Two of these arms prop a box's lid at 35°, and each turns on a fixed sleeve 4 mm in diameter and 5 mm long, which it shares with a 0.3 mm washer and a spring washer that works at 0.7 mm. From the pivot, with y towards the lid's hinges and z up, the lid's front rail must be stopped at (24.6, 143.7) mm; its inner face runs square to the lid, and the lid's seat lies 13 mm further in and reaches 11.5 mm back from that face. A 6 mm peg at (6.1, -16.7) mm stops the arm when upright; the front wall is 18.5 mm ahead, the back wall 196 mm behind and the floor 29 mm below. It carries 25 N, and 10 N sideways at the tip in its plane of swing; 4,000 a year.

The sleeve leaves 5 - 0.3 - 0.7 = 4 mm for the arm, so it is cut from plywood sanded to 4 mm. The laser cuts outline and pivot hole together, which keeps all arms equally long.

It is 13 mm wide and 155 mm from pivot to tip. With E = 5 GPa it buckles at about 140 N, against 25 N. The 10 N push bends it to 14 MPa beside the 4.2 mm hole.

The front edge ends in a shoulder that bears on the rail. Beyond it the tip slopes back 5 mm, so the rail slides down over it, and the end is cut parallel to the lid, with 1.5 mm rounds.

Below the pivot a heel runs on to meet the peg with its straight edge, 15 mm down. The heel's end is an arc of 17.5 mm about the pivot, so it swings past the front wall with 1 mm to spare.

The part in OpenSCAD (millimetres):

```openscad
// Strut, lying flat: the pivot at the origin, x towards the tip and y towards the front edge, away from the hinges.

$fn = 96;

PLATE_T = 3;
BOX_W = 235;
WALL_T = 10;
WALL_H = 42;
RAIL_H = 20;
INNER_W = BOX_W - 2 * WALL_T;
PLY_T = 4; // plywood sheet, sanded to thickness within 0.1
FOOT_H = 19;
FLOOR_Z = FOOT_H + PLATE_T;
RIM_Z = FLOOR_Z + WALL_H;
HINGE_GAP = 0.8;
LEAF_T = 1.5;
HINGE_PIN_D = 2;
KNUCKLE_R = HINGE_PIN_D / 2 + LEAF_T;
HINGE_Y = BOX_W / 2 + KNUCKLE_R;
HINGE_Z = RIM_Z + HINGE_GAP / 2;
SLOPE = 35;
STRUT_W = 13;
PIVOT_Y = -89;
PIVOT_DROP = 10;
// the tip's sloping front leads the front rail down over the shoulder
SHOULDER_IN = 3;
TIP_RELIEF = 5;
TIP_R = 1.5;
HEEL_R = 17.5;
CLEAT_FLOOR = 4;
PIVOT_HOLE_D = 4.2;
PIVOT_Z = RIM_Z - PIVOT_DROP;
eps = 0.01;

function turned(x, y, angle) =
    [x * cos(angle) - y * sin(angle), x * sin(angle) + y * cos(angle)];

// Where the shoulder stops the rail, from the pivot, as (y, z) of the box
SEAT = [HINGE_Y - PIVOT_Y, HINGE_Z - PIVOT_Z]
    + turned(-HINGE_Y - INNER_W / 2, HINGE_GAP / 2 + SHOULDER_IN, -SLOPE);
SHOULDER_AT = sqrt(pow(norm(SEAT), 2) - pow(STRUT_W / 2, 2));
LEAN = atan2(SEAT[0], SEAT[1]) + atan2(STRUT_W / 2, SHOULDER_AT);
TIP_ANGLE = SLOPE - LEAN;

// Shoulder, front and back corner of the tip, which stands on the lid's seat
shoulder = [SHOULDER_AT, STRUT_W / 2];
front = shoulder + turned(RAIL_H - CLEAT_FLOOR - SHOULDER_IN, -TIP_RELIEF, -TIP_ANGLE);
seat = (front[1] + STRUT_W / 2) / cos(TIP_ANGLE);
back = front + turned(0, -seat, -TIP_ANGLE);

module heel() {
    intersection() {
        circle(r = HEEL_R);
        translate([-HEEL_R - eps, -STRUT_W / 2])
            square([HEEL_R + eps, STRUT_W]);
    }
}

module rounded_tip() {
    offset(r = TIP_R)
        offset(delta = -TIP_R)
            polygon([[0, STRUT_W / 2], shoulder, front, back, [0, -STRUT_W / 2]]);
}

module outline() {
    hull() {
        heel();
        rounded_tip();
        // keeps the shoulder sharp
        polygon([[0, STRUT_W / 2], shoulder, [0, -STRUT_W / 2]]);
    }
}

module strut() {
    difference() {
        translate([0, 0, -PLY_T / 2])
            linear_extrude(height = PLY_T)
                outline();
        cylinder(d = PIVOT_HOLE_D, h = PLY_T + 2 * eps, center = true);
    }
}

strut();
```
